Along one side of a roller table, short chains link each roller to the next, and fingers must be kept out of them from above. The table's side plate is 5 mm thick with its top edge 585 mm above the floor; the roller centres are at 560. Measured inward from the plate's outer face, the chains run at 46 and 67 mm and rise to 597 mm above the floor, and the roller tubes, 60 mm across, begin at 85 mm. The rollers are 120.65 mm apart, the first 78 mm from the table's end, and the necks that carry their sprockets are 38 mm across. M5 threads in the plate lie 579 mm up, at 35, 740 and 1,045 mm from the table's end. The guard covers the first 1,065 mm; nobody stands on it. 200 a year.

The chains lie just inside the side plate, so the guard hooks over its top edge: an outer leg on the plate, a flat top over both chains and a deep lip on the inside.

It is 1.5 mm DC01, laser-cut and folded twice. The top is at 625 mm, with its underside 26 mm above the chains. The lip is 82 mm in, 3 mm short of the roller tubes, and comes down to 540 mm. A lip that ended at 600 mm, 10 mm over the rollers, would not stop a hand that reaches in between two rollers: the gaps there are 60 mm wide and it would end 3 mm above the chains. Below 600 mm the lip starts 3 mm in from the table's end to clear the end plate, and it has a round-topped slot 44 mm wide, open at the bottom and reaching up to 582 mm, for each roller's neck; the tubes' ends cover the slots. The ninth slot runs out at the guard's end and is square on that side, where a round one would leave a sharp point. Fingers could still hook in under the lip, so a fixed tray as long as the guard is asked of the table's designer, to close the chains in from below. It is to be screwed to the inside of the plate, with its floor at 510 mm, 13 mm below the chains' lower run, and its inner edge turned up in line with the lip to 538 mm, 3 mm under the necks. It needs an opening of 90 by 25 mm for the chain that drives the first roller, and the designer of that chain's own guard is asked to close it round the chain up to the tray. Until both are fitted, fingers can reach the chains from under the lip, and the table must not run. The outer leg laps the plate by 13 mm and has three 5.5 mm holes for M5 screws, so the guard lifts off whenever a chain needs work. It is painted orange as a warning.

The model, in CadQuery, is of the guard alone, without the tray:

```python
"""Chain guard. The long guard for k = 0, the short one for 1; x = 0 is the side plate's outer face, y = -440 the table's end and z = 0 the floor."""

import cadquery as cq

SIDE_Y = (-440, 1690)
GUARD_T, GUARD_W, GUARD_TOP, GUARD_Z = 1.5, 82, 625, 572
GUARD_YS, GUARD_SCREW_YS = [(SIDE_Y[0], 625), (627, 825)], [(-405, 300, 605), (660, 745)]  # the long guard and the short one
GUARD_LIP_Z, GUARD_LIP_YS = 540, [(SIDE_Y[0] + 3, 625), (627, 802)]  # the lip's deep part clears the table's end plate and, on the short guard, the first rib under the belt's bed
ROLLER_PITCH, NECK_SLOT, NECK_SLOT_TOP = 120.65, 44, 582
ROLLER_YS = [k * ROLLER_PITCH for k in range(-3, 7)]
CLEAR = {4: 4.5, 5: 5.5, 6: 6.6, 8: 9, 10: 11, 12: 13.5, 16: 17.5, 20: 22}

k = 0

t, (y0, y1), (lip0, lip1), r = GUARD_T, GUARD_YS[k], GUARD_LIP_YS[k], NECK_SLOT / 2
lip = cq.Workplane("YZ", origin=(GUARD_W, 0, 0))  # on the lip's face toward the rollers; its x is y, and its y is z

guard = (
    cq.Workplane("XZ", origin=(0, y0, 0))
    .polyline([
        (GUARD_W, GUARD_TOP - 25), (GUARD_W, GUARD_TOP), (-t, GUARD_TOP), (-t, GUARD_Z),
        (0, GUARD_Z), (0, GUARD_TOP - t), (GUARD_W - t, GUARD_TOP - t), (GUARD_W - t, GUARD_TOP - 25),
    ])
    .close()
    .extrude(-(y1 - y0))
    .edges("|Y").edges(">>Z[-2]").fillet(t)  # inside of the bends
    .edges("|Y").edges(">>Z").fillet(2 * t)  # outside of the bends
)

# the lip's deep part
guard = guard.union(
    lip.polyline([(lip0, GUARD_LIP_Z), (lip1, GUARD_LIP_Z), (lip1, GUARD_TOP - 25), (lip0, GUARD_TOP - 25)])
    .close()
    .extrude(-t)
)

for y in ROLLER_YS:  # slots for the rollers' necks; one that runs out at the guard's end is square there
    if y0 < y < y1:
        slot = (
            lip.moveTo(y - r, GUARD_LIP_Z - 1)
            .lineTo(y - r, NECK_SLOT_TOP - r)
            .tangentArcPoint((y, NECK_SLOT_TOP), relative=False)
        )
        if y + r < y1:
            slot = slot.tangentArcPoint((y + r, NECK_SLOT_TOP - r), relative=False)
        else:
            slot = slot.lineTo(y + r, NECK_SLOT_TOP)
        guard = guard.cut(slot.lineTo(y + r, GUARD_LIP_Z - 1).close().extrude(-t))

guard = guard.cut(
    cq.Workplane("YZ")
    .pushPoints([(y, GUARD_Z + 7) for y in GUARD_SCREW_YS[k]])
    .circle(CLEAR[5] / 2)
    .extrude(-t)
)

result = guard
```
